Each arm of a large drone is held at its root between two hub plates, in two split saddles. This part is the lower half of a saddle. The datum is the arm tube's axis.

- Tube: 43 mm round with four flats 40 mm apart, and R10 where they meet.
- The lower plate's inner face is 23.5 mm below the axis. It has 4.5 mm holes 25.3 mm to either side, and a 4.2 mm hole in the middle for a screw into the tube.
- The upper half is drilled on the same side lines. M4 x 35 screws come down through it, with their heads seated 25.5 mm above the axis.
- The two halves must pinch the tube before they touch.
- Load at full thrust: 2,900 N down from the tube, or 3,040 N up through the two long screws.
- Other screw heads leave 34 mm to each side.
- 24,000 a year, used outdoors.

The section is the same right through, so I cut it by laser from 8 mm 6061 plate, then drill, tumble and anodise it. The tube's outline is cut in the same pass as the rest, so no bore has to be milled.

The block is 60 mm wide and 23 mm high. It stops 0.5 mm below the tube's axis, so that a gap remains when the tube is pinched. Under the tube's lower flat 3.5 mm of metal is left, and it rests on the plate, so the 2,900 N goes straight down.

The side holes are tapped M4 right through. The long screws enter from above and find 9 mm of thread for 3,040 / 2 = 1,520 N each. Short screws through the plate use the same thread from below. A plain 4.2 mm hole in the middle lets the tube's own screw pass and locate closely.

The part in CadQuery (millimetres):

```python
"""Lower clamp, drawn upside down: +y points down, to the lower plate."""

import cadquery as cq

CLOSE = 4.2  # the close hole of an M4 that works in shear
CLAMP_T = 8
CLAMP_HALF = 30
CLAMP_H = 23.5
CLAMP_GAP = 0.5
CLAMP_BOLT = 25.3
ARM_FLATS = 40
ARM_ROUND = 43
ARM_BLEND = 10


def arm_section(grow=0):
    """The inner tube's outline, grown all round, as thick as the clamp."""
    flats = cq.Workplane("XY").rect(ARM_FLATS + 2 * grow, ARM_FLATS + 2 * grow).extrude(CLAMP_T)
    return (
        cq.Workplane("XY")
        .circle(ARM_ROUND / 2 + grow)
        .extrude(CLAMP_T)
        .intersect(flats)
        .edges("|Z")
        .fillet(ARM_BLEND + grow)
    )


def root_clamp():
    """Half a root clamp, with the tube's axis at the origin and its back at +y."""
    return (
        cq.Workplane("XY")
        .center(0, (CLAMP_GAP + CLAMP_H) / 2)
        .rect(2 * CLAMP_HALF, CLAMP_H - CLAMP_GAP)
        .extrude(CLAMP_T)
        .edges("|Z")
        .fillet(1)
        .cut(arm_section())
    )


bolt_hole = 4

bolt_holes = (
    cq.Workplane("XZ")
    .pushPoints([(-CLAMP_BOLT, CLAMP_T / 2), (CLAMP_BOLT, CLAMP_T / 2)])
    .circle(bolt_hole / 2)
    .extrude(-CLAMP_H)
)
close_hole = (
    cq.Workplane("XZ")
    .pushPoints([(0, CLAMP_T / 2)])
    .circle(CLOSE / 2)
    .extrude(-CLAMP_H)
)

result = root_clamp().cut(bolt_holes).cut(close_hole)
```
